- Joins the foot of a thin plastic torso to a plywood base, from inside. 80 needed a year.
- Datum: the point where the torso's outer skin meets the base's top; y points outward, z up.
- The skin is 4 mm thick and curved in plan, with a different curve at front and back.
- One 2.9 x 19 mm tapping screw comes through the skin at z = 17. It points inward and rises 5°.
- The base has two 7 mm holes, 26 mm apart, centred 18.7 mm inside the skin. 3.9 x 38 mm tapping screws come up through its 22 mm thickness, with 1 mm washers.
- Someone may lift the whole 5.2 kg bust by its torso, which hangs on four such points.
- Dry, indoors, out of sight.

Each point carries about 13 N when the bust is lifted, so the task is screw hold and fit, not strength. Beech holds tapping screws well and routs cleanly from a strip, with the grain along the block.

The block is 50 mm long, 26 mm thick and 30 mm high. Its outer face is crowned to a 60 mm radius, so it meets the skin in the middle, behind the screw, and not on its corners. The face stands 4.7 mm inside the outer skin, which leaves 0.7 mm beyond the wall for adjustment.

Two 2.8 mm pilots, 17 mm deep, take the screws from below. The torso's screw has a 2 mm pilot right through the block, at the same 5° slope. It runs midway between the other two, so the screws cannot meet.

CAD program (CadQuery, mm):

```python
"""Torso block. Its origin is the middle of the crowned face's lower edge, on the base's top and 4.7 mm inside the brief's datum; y points outward, z up. DECK and TORSO_SCREW_Z are heights above the floor."""

import math
import cadquery as cq

BASE_T = 22
FOOT_H = 6
DECK = FOOT_H + BASE_T
BLOCK_L, BLOCK_T, BLOCK_H, BLOCK_R = 50, 26, 30, 60  # blocks that the torso is screwed to
BLOCK_PITCH = 26
BLOCK_SCREW_IN = 14
BLOCK_IN = 4.7
TORSO_SCREW_Z = 45
TORSO_SCREW_DIP = 5
PILOT, PILOT_DEEP = {2.2: 1.6, 2.9: 2.0, 3.5: 2.5, 4: 2.8}, {2.9: 12, 4: 17}  # pilot drills in wood
SIDES = (1, -1)


def sin(degrees):
    return math.sin(math.radians(degrees))


def cos(degrees):
    return math.cos(math.radians(degrees))


def facing(at, way):
    """A place whose z points that way."""
    return cq.Plane(origin=at, xDir=(1, 0, 0), normal=way)


BLOCK_SCREWS = [(side * BLOCK_PITCH / 2, -BLOCK_SCREW_IN) for side in SIDES]
BLOCK_PILOT = facing((0, BLOCK_IN, TORSO_SCREW_Z - DECK), (0, cos(TORSO_SCREW_DIP), -sin(TORSO_SCREW_DIP)))


def block_outline():
    shoulder = math.sqrt(BLOCK_R**2 - (BLOCK_L / 2) ** 2) - BLOCK_R
    return (
        cq.Workplane("XY")
        .moveTo(-BLOCK_L / 2, -BLOCK_T)
        .lineTo(BLOCK_L / 2, -BLOCK_T)
        .lineTo(BLOCK_L / 2, shoulder)
        .threePointArc((0, 0), (-BLOCK_L / 2, shoulder))
        .close()
    )


screws = cq.Workplane("XY").pushPoints(BLOCK_SCREWS).circle(PILOT[4] / 2).extrude(PILOT_DEEP[4])
pilot = cq.Workplane(BLOCK_PILOT).circle(PILOT[2.9] / 2).extrude(-(BLOCK_T + 2 * BLOCK_IN))

block = block_outline().extrude(BLOCK_H).edges("|Z").fillet(3).cut(screws).cut(pilot)

result = block
```
